- Holds the inner bearing and the seal of a track's drive shaft where it leaves the hull.
- Datum: outer face of the hull's side, a 4 mm steel plate that can be cut to suit; z outward on the shaft's axis.
- Bearing 6207, 35 × 72 × 17 mm, inner end at z 2. It must locate the shaft both ways, and is fitted from the hull's side.
- Shaft seal 40 × 62 × 7 mm, outboard of the bearing; the shaft is 40 mm across from z 19.
- The track runs round the housing at radius 74. From z 50 its lugs dip to radius 54.
- Once the track is on, only the inside can be reached.
- Load: 5.4 kN radial at peak, from chain and track together.
- Mud and water outside, dry inside. 60 a year.

The bearing's seat, the seal's seat and the spigot must share one axis, so this is a turned piece. On its seat the load is only 5,400 / (72 × 17) = 4.4 MPa, so 6061 aluminium will do.

An 80 mm spigot, 3.5 mm long, centres it in the 4 mm plate. The flange is 116 mm across and stays 16 mm inside the track. It is 16 mm thick, so it backs most of the bearing's width with 22 mm of metal. Four M8 threads on a 98 mm circle take screws from inside the hull, the only side within reach later. These threads run right through to the wet side, so the screws are set in medium threadlocker, which seals them too, and the flange is bedded on the plate in sealant.

The 72 mm bore runs in from the hull's side to a shoulder at z 19, and a circlip groove at its mouth locks the bearing both ways. A 56 mm lip parts the bearing from the 62 mm seat of the seal, which is pressed in from outside. The housing ends at z 31, clear of the lugs.

The part in FreeCAD (millimetres):

```python
"""Bearing housing."""

from math import cos, radians, sin

import FreeCAD as App
import Part
from FreeCAD import Vector

SHAFT_BEARING = (35, 72, 17)
HOUSING_D, HOUSING_SPIGOT, HOUSING_PCD, HOUSING_SEAT, SEAL_AT = 116, 80, 98, 2, 23


def polar(r, angle):
    return r * cos(radians(angle)), r * sin(radians(angle))


def ring(pcd, count):
    return [Vector(*polar(pcd / 2, 360 * k / count), 0) for k in range(count)]


def drill(shape, places, d, depth):
    """Feature: a hole up the z of each place."""
    return shape.cut([Part.makeCylinder(d / 2, depth, place) for place in places])


def steps(start, outside, inside, edge=0.5):
    """Half section of a turned piece from z = start; each step is (diameter, the z where it ends)."""
    def stair(rows):
        return [Vector(d / 2, 0, z) for (d, end), (_, begin) in zip(rows, [(0, start), *rows]) for z in (begin, end)]
    corners = stair(outside) + stair(inside)[::-1]
    points = []
    for a, b, c in zip([corners[-1], *corners], corners, [*corners[1:], corners[0]]):
        broken = edge and b.x > 0 and (b - a).cross(c - b).y < 0 and min((b - a).Length, (c - b).Length) > 2 * edge
        points += [b + (a - b).normalize() * edge, b + (c - b).normalize() * edge] if broken else [b]
    return Part.Face(Part.makePolygon([*points, points[0]]))


_, outside, width = SHAFT_BEARING
section = steps(-3.5, [(HOUSING_SPIGOT, 0), (HOUSING_D, 16), (80, SEAL_AT + 8)],
                [(outside, HOUSING_SEAT + width), (65, SEAL_AT - 2), (56, SEAL_AT), (62, SEAL_AT + 8)])
housing = section.revolve(Vector(0, 0, 0), Vector(0, 0, 1), 360)

# DIN 472 groove
groove_at = Vector(0, 0, HOUSING_SEAT - 2.65)
groove = Part.makeCylinder(75 / 2, 2.65, groove_at).cut(Part.makeCylinder(60 / 2, 2.65, groove_at))
housing = housing.cut(groove)

housing = drill(housing, ring(HOUSING_PCD, 4), 8, 16)

result = housing
Part.show(result)
```
